Where a servo's lead plugs in, the gap between the metal case and the plastic socket behind it has to be closed against mud and spray, from -10 to +60 °C. From the outer face of the wall inwards, centred on the port: the wall is 1.5 mm thick with a 10.4 x 6.0 mm port, corners rounded 1.2 mm and outer edge chamfered 0.3 mm; the socket's flat face lies at 3.0 mm, and its 8.8 x 4.4 mm opening must stay free for the plug. The part is fitted by hand from outside once the socket is in place, must stay put when the plug is pulled, and may stand out 2 mm; behind the wall there is 0.5 mm free above and below the port over its middle 6 mm, and 2,000 are needed a year.

One soft moulding can seal on both the wall and the socket, and hold itself in. TPE gives way enough to be pushed through the port by hand.

The sleeve is 10.55 x 6.15 mm at the wall, 0.15 mm over the port's size each way. It is 3.15 mm long, so its end presses 0.15 mm into the socket's face. Its opening is 8.8 x 4.4 mm at that end, level with the socket's, and widens outwards with 0.6° of draft.

Outside, a 12.4 x 8.2 mm rim reaches 0.7 mm or more past the port's chamfered edge and stands out 1.3 mm, with a 0.8 mm rounded edge.

Two catches, above and below, grip behind the 1.5 mm wall. They are 5.0 mm wide and 0.4 mm high, and slope to nothing over 1.2 mm so that they slip in. Being soft, they strip out of the mould without slides.

The part in CadQuery (millimetres):

```python
"""Socket grommet.

The wall's outer face lies at Y = -20 and inwards is +Y; the port is centred on X = 0, Z = 9.1.
"""

import cadquery as cq

LENGTH = 40.0
CHAMBER_Y = -18.5
SOCKET_Z = 9.1
RIM_W, RIM_H, RIM_R, RIM_T, RIM_FILLET = 12.4, 8.2, 2.0, 1.3, 0.8
OPENING_W, OPENING_H, OPENING_R = 8.8, 4.4, 0.5
PORT_W = 10.4
PORT_H = 6.0
PORT_R = 1.2
GROMMET_SQUEEZE, CATCH_W, CATCH_H, CATCH_L = 0.15, 5.0, 0.4, 1.2
HOUSING_Y = -17.0
DRAFT = 0.6


def end_plane(y, z):
    """Across the case at y, looking out of the socket end."""
    return cq.Workplane("XZ", origin=(0, y, z))


def rounded(width, height, radius):
    return cq.Sketch().rect(width, height).vertices().fillet(radius)


FACE_Y, SLEEVE_END_Y = -LENGTH / 2 - RIM_T, HOUSING_Y + GROMMET_SQUEEZE


def grommet_opening():
    return (
        end_plane(SLEEVE_END_Y, SOCKET_Z)
        .placeSketch(rounded(OPENING_W, OPENING_H, OPENING_R))
        .extrude(SLEEVE_END_Y - FACE_Y, taper=-DRAFT)
    )


def grommet_shell():
    rim = (
        end_plane(-LENGTH / 2, SOCKET_Z)
        .placeSketch(rounded(RIM_W, RIM_H, RIM_R))
        .extrude(RIM_T)
        .faces("<Y")
        .edges()
        .fillet(RIM_FILLET)
    )
    # The sleeve seals in the port and on the housing's face, and catches behind the wall
    sleeve = (
        end_plane(-LENGTH / 2, SOCKET_Z)
        .placeSketch(rounded(PORT_W + GROMMET_SQUEEZE, PORT_H + GROMMET_SQUEEZE, PORT_R))
        .extrude(-LENGTH / 2 - SLEEVE_END_Y, taper=DRAFT)
    )
    catch = (
        cq.Workplane("YZ", origin=(0, CHAMBER_Y, SOCKET_Z))
        .polyline([(0, -PORT_H / 2 - CATCH_H), (CATCH_L, -PORT_H / 2), (CATCH_L, PORT_H / 2), (0, PORT_H / 2 + CATCH_H)])
        .close()
        .extrude(CATCH_W / 2, both=True)
    )
    return rim.union(sleeve).union(catch)


result = grommet_shell().cut(grommet_opening())
```
